- Joins a toy quadcopter's propeller to its shaft, and keeps the shaft from dropping out of its bearings.
- Datum: top face of the upper bearing bush, z up.
- Shaft: 1.9 mm, knurled, from z 0.2 to its tip at z 6.7. The collar is pushed on from above and must end 0.2 mm clear of the bush.
- Propeller hub: its lower end is at z 4.2. Round socket, 3.82 mm at the mouth and 3.55 mm at the top, z 15.2, with two flats 2.94 mm apart over the last 4.7 mm. A 1.6 mm web with a 1.55 mm hole closes it.
- Propeller screw: thread-forming, 1.4 x 8 mm, driven from above. Its head sits on the web at z 16.8, and its tip reaches down to z 8.8.
- The propeller must come off for replacement with a small screwdriver.
- Torque 5.5 mN·m at most, 6,000 rpm, 0.44 N upward.
- Required: 800,000 a year.

A press fit below and a removable joint above call for a plastic that is stiff, springy and accurate, so I mould it in acetal.

The lower bore is 1.81 mm, so the knurled shaft bites by 0.09 mm on the diameter. It ends at z 6.7: the collar is pushed until it bottoms on the shaft's tip, which sets the 0.2 mm gap to the bush without a gauge. A short cone leads the shaft in.

Above the 4.2 mm foot, a tapered spigot enters the hub. Two flats, 2.8 mm apart at the top and 5 mm long, carry the torque: 5.5 mN·m over their 1.9 mm width is 2.9 N. The screw therefore only has to hold the propeller down. It forms its thread in a 1.1 mm hole that runs up from the shaft's tip.

The shoulder is drawn 0.05 mm short of the hub, so that the propeller clamps on the spigot's top. Moulding scatter of about 0.1 mm on the two 11 mm lengths can close that gap; the hub then clamps on the shoulder instead, which holds it too.

The part in FreeCAD (millimetres):

```python
"""Collar. The top face of the upper bush, z 0 in the brief, lies at z = 11.8 here."""

import math
import FreeCAD as App
import Part
from FreeCAD import Vector

RIB_DRAFT = 0.7  # foot, spigot and flats; the bores are straight
PILOT = 1.1
LEAD_IN = 0.3
SHAFT_END = 1.9
SHAFT_TOP = 18.5
KNURL_BITE = 0.09
COLLAR_D, COLLAR_Z, SPIGOT_D, SPIGOT_TOP, SPIGOT_FLAT, FLAT_Z = 4.2, 12, 3.7, 27, 1.4, 22
HUB_Z = 16


def slope(degrees):
    return math.tan(math.radians(degrees))


def pin(d, z0, z1):
    return Part.makeCylinder(d / 2, z1 - z0, Vector(0, 0, z0))


def cone(z0, d0, z1, d1):
    (z0, d0), (z1, d1) = sorted([(z0, d0), (z1, d1)])
    return Part.makeCone(d0 / 2, d1 / 2, z1 - z0, Vector(0, 0, z0))


def peg(d, tip, root, draft=RIB_DRAFT):
    """A boss or core pin of diameter d at its tip."""
    return cone(tip, d, root, d + 2 * abs(tip - root) * slope(draft))


def beyond_flats(half, low):
    """What lies outside the two flats by which a collar drives its propeller."""
    top = SPIGOT_TOP + 0.1
    foot = half + (top - low) * slope(RIB_DRAFT)
    blocks = []
    for side in (1, -1):
        profile = Part.makePolygon([
            Vector(side * foot, -3, low),
            Vector(side * 4, -3, low),
            Vector(side * 4, -3, top),
            Vector(side * half, -3, top),
            Vector(side * foot, -3, low),
        ])
        blocks.append(Part.Face(profile).extrude(Vector(0, 6, 0)))
    return blocks


collar = peg(COLLAR_D, COLLAR_Z, HUB_Z - 0.05)
collar = collar.fuse(peg(SPIGOT_D - 0.3, SPIGOT_TOP, HUB_Z - 0.05)).removeSplitter()
for block in beyond_flats(SPIGOT_FLAT, FLAT_Z):
    collar = collar.cut(block)
collar = collar.cut(pin(SHAFT_END - KNURL_BITE, COLLAR_Z, SHAFT_TOP))
collar = collar.cut(pin(PILOT, SHAFT_TOP, SPIGOT_TOP))
collar = collar.cut(cone(COLLAR_Z, SHAFT_END + LEAD_IN, COLLAR_Z + LEAD_IN, SHAFT_END - KNURL_BITE))

result = collar
Part.show(result)
```
